Each of these liners leads one carbon brush to a commutator in a small servo actuator and carries its current, 1.1 A at most; with four in each unit we need 8,000 a year. Measured inward from the top face, a screwed cap with an M5 x 0.5 thread engages from 0.9 to 3.4 and presses a contact plate, 4.3 across and 0.3 thick, down to 4.4; below that run a spring of 2.6 outside diameter and a brush of 3.8 by 1.6, which must not turn. The nearest commutator lies at 14.2. Plastic is moulded round the upper part, up to 7.8 across at its narrowest, and a lead is soldered to the lower end.

It has to conduct, take solder and a fine thread, and let a brush slide, so I turn it from free-cutting brass C360. At 8,000 a year, bar work with one broaching pass suits it.

The length is 13.8, which guides the brush to within 0.4 of the nearest commutator. The well at the top is threaded for 3.6 and ends in a step at 4.4, where the contact plate comes to rest. Below it a 2.8 round bore clears the spring, and an oblong way of 3.9 by 1.7, broached through it, gives the brush 0.1 of play and keeps it from turning.

The body is 6 across, which leaves the plastic 0.9 of wall at its narrowest. Round the thread that would be only 0.5 of brass, so the top 2.6, most of the thread's length, is thickened to 7. The step also keeps the guide from being pushed inward through the plastic. If the head were smooth and round, nothing but the plastic's shrinkage would keep it from turning there: the torque on the cap could turn the guide and the brush with it, the more so once the heat of soldering has softened that grip. So the head has a straight knurl over its whole 2.6, of 36 grooves 0.2 deep and 7 across the crests, which the plastic fills. It still leaves 0.8 of brass round the thread, and is rolled while the bar is solid, so that it can't crush that wall.

The model, in build123d:

```python
"""Brush guide. The brass liner: it guides the brush, takes the cap's thread and has the lead soldered to its bare end."""

import math
from build123d import *

EDGE = 0.2
GUIDE_L, GUIDE_D, GUIDE_HEAD_D, GUIDE_HEAD_L, GUIDE_BORE = 13.8, 6, 7, 2.6, 2.8
KNURL_GROOVES, KNURL_DEPTH = 36, 0.2  # the plastic fills them, which keeps the guide from turning
CAP_THREAD, CAP_PITCH, GUIDE_THREAD_L, GUIDE_WELL = 5, 0.5, 3.6, 4.4  # M5 x 0.5
BRUSH_L = 3.8
BRUSH_W = 1.6
BRUSH_PLAY = 0.1


def chamfered(corners):
    """The points (diameter, z) of a turned outline; a third number breaks that corner by so much."""
    points = []
    for before, here, after in zip([corners[-1], *corners], corners, [*corners[1:], corners[0]]):
        if len(here) == 2:
            points.append(here)
            continue
        for other in (before, after):
            dr, dz = (other[0] - here[0]) / 2, other[1] - here[1]
            share = here[2] / math.hypot(dr, dz)
            points.append((here[0] + 2 * dr * share, here[1] + dz * share))
    return points


def half_section(corners):
    """The sketch that is revolved about Z."""
    with BuildSketch(Plane.XZ) as section:
        with BuildLine():
            Polyline([(d / 2, z) for d, z in chamfered(corners)], close=True)
        make_face()
    return section.sketch


GUIDE_TAP_DRILL = CAP_THREAD - CAP_PITCH
BRUSH_WAY = (BRUSH_L + BRUSH_PLAY, BRUSH_W + BRUSH_PLAY)
GUIDE_OUTSIDE = [(GUIDE_D, -GUIDE_L, EDGE), (GUIDE_D, -GUIDE_HEAD_L), (GUIDE_HEAD_D, -GUIDE_HEAD_L), (GUIDE_HEAD_D, 0)]

with BuildPart() as guide:
    revolve(half_section([(0, -GUIDE_L), *GUIDE_OUTSIDE, (0, 0)]), Axis.Z)
    CounterBoreHole(GUIDE_TAP_DRILL / 2, CAP_THREAD / 2, GUIDE_THREAD_L, depth=GUIDE_WELL)
    with BuildSketch():
        Rectangle(*BRUSH_WAY)
        Circle(GUIDE_BORE / 2)
    extrude(amount=-GUIDE_L, mode=Mode.SUBTRACT)
    with BuildSketch():
        with PolarLocations(GUIDE_HEAD_D / 2, KNURL_GROOVES, 180 / KNURL_GROOVES):
            Rectangle(KNURL_DEPTH * math.sqrt(2), KNURL_DEPTH * math.sqrt(2), rotation=45)  # a corner points inward
    extrude(amount=-GUIDE_HEAD_L, mode=Mode.SUBTRACT)

result = guide.part
```
